A drone's motor leads run through a hollow arm, and water must not follow them into the body. Close the arm's outer end round two leads of 4.5 mm and a signal lead of 3 mm. The leads come with plugs fitted that are larger than any hole we could allow, and the customer puts them in after delivery.

The arm's bore there is 31.8 x 20.4 mm, flat above and below over 11.8 mm, with elliptic sides. Between the arm's end face and the hinge casting is a groove of the same form, 33.8 x 22.4 mm and 1.6 mm long. Beyond it the way narrows to 31.2 x 19.8 mm. There is no room for tools. Spray chemicals reach this place; 12,000 a year.

Plugs that can't pass a hole mean that the leads must be laid in from the side. So this is an EPDM plug with three holes in a row and one slit, a knife cut of no width, that joins them and runs out at one edge.

The holes are 4.2, 2.8 and 4.2 mm, a little under the leads, so the rubber grips them. They stand 7 mm apart.

The plug reaches 3 mm into the arm and is 0.4 mm larger than the bore all round. That squeeze seals its edge and presses the slit shut. From above and below it comes to 2 x 0.4 = 0.8 mm, and closing a slit 0.8 mm wide would use up all of it. The slit's faces would then meet without pressure, and the leads, thicker than their holes, would push them apart, so water could pass. A knife cut takes no rubber away, so the whole 0.8 mm presses it shut, against the 4.5 - 4.2 = 0.3 mm by which the thicker leads overfill their holes. The program draws the cut 0.02 mm wide, only to show where it runs. A rim 1.5 mm thick and 0.9 mm proud of the bore lies in the groove, so the plug can move neither into the arm nor out to the hinge.

It is pressed in a mould that parts at the rim, which keeps the flash off the sealing band. Pins form the holes, and a knife cuts the slit after moulding.

The part in CadQuery (millimetres):

```python
"""Arm bung. Seals round the buyer's motor leads, which are laid in through its slit with their plugs on.

The arm's bore presses the slit shut, as it is a knife cut that takes no rubber away.
The rim lies in a groove between the arm's end and the hinge"""

import cadquery as cq

ARM_BORE = [(100, 28.4, 15.5, 18.4), (185, 27.6, 14.7, 18.4), (202, 24.4, 13.8, 14.7), (217, 21.5, 12.9, 10.7), (232, 19.7, 12.4, 8.2), (247, 18.6, 12, 7), (277, 17.7, 11.6, 6.3), (414, 15.9, 10.2, 5.9)]
BUNG_L, BUNG_RIM, BUNG_RIM_T, BUNG_TIGHT, BUNG_SLIT = 3, 0.9, 1.5, 0.4, 0.02  # the slit is a knife cut of no width, drawn just wide enough to show
BUNG_HOLES = [(-7, 4.2), (0, 2.8), (7, 4.2)]  # place across the arm and size, for two 12 AWG leads and a signal lead


def arm_section(r, half_w, half_h, flat, grow=0.0):
    """A section of the inner arm: flat above and below, with elliptic sides."""
    side_w, h = half_w - flat + grow, half_h + grow
    return (
        cq.Workplane("YZ")
        .workplane(offset=r)
        .moveTo(-flat, -h)
        .lineTo(flat, -h)
        .ellipseArc(side_w, h, -90, 90)
        .lineTo(-flat, h)
        .ellipseArc(side_w, h, 90, 270)
        .close()
    )


bore = ARM_BORE[-1][1:]
bung = arm_section(0, *bore, BUNG_RIM).extrude(BUNG_RIM_T)
bung = bung.union(arm_section(0, *bore, BUNG_TIGHT).extrude(-BUNG_L))
for y, d in BUNG_HOLES:
    bung = bung.cut(cq.Workplane("YZ").center(y, 0).circle(d / 2).extrude(BUNG_L, both=True))
slit = (
    cq.Workplane("YZ")
    .center(BUNG_HOLES[0][0] + bore[0], 0)
    .rect(2 * bore[0], BUNG_SLIT)
    .extrude(BUNG_L, both=True)
)

result = bung.cut(slit)
```
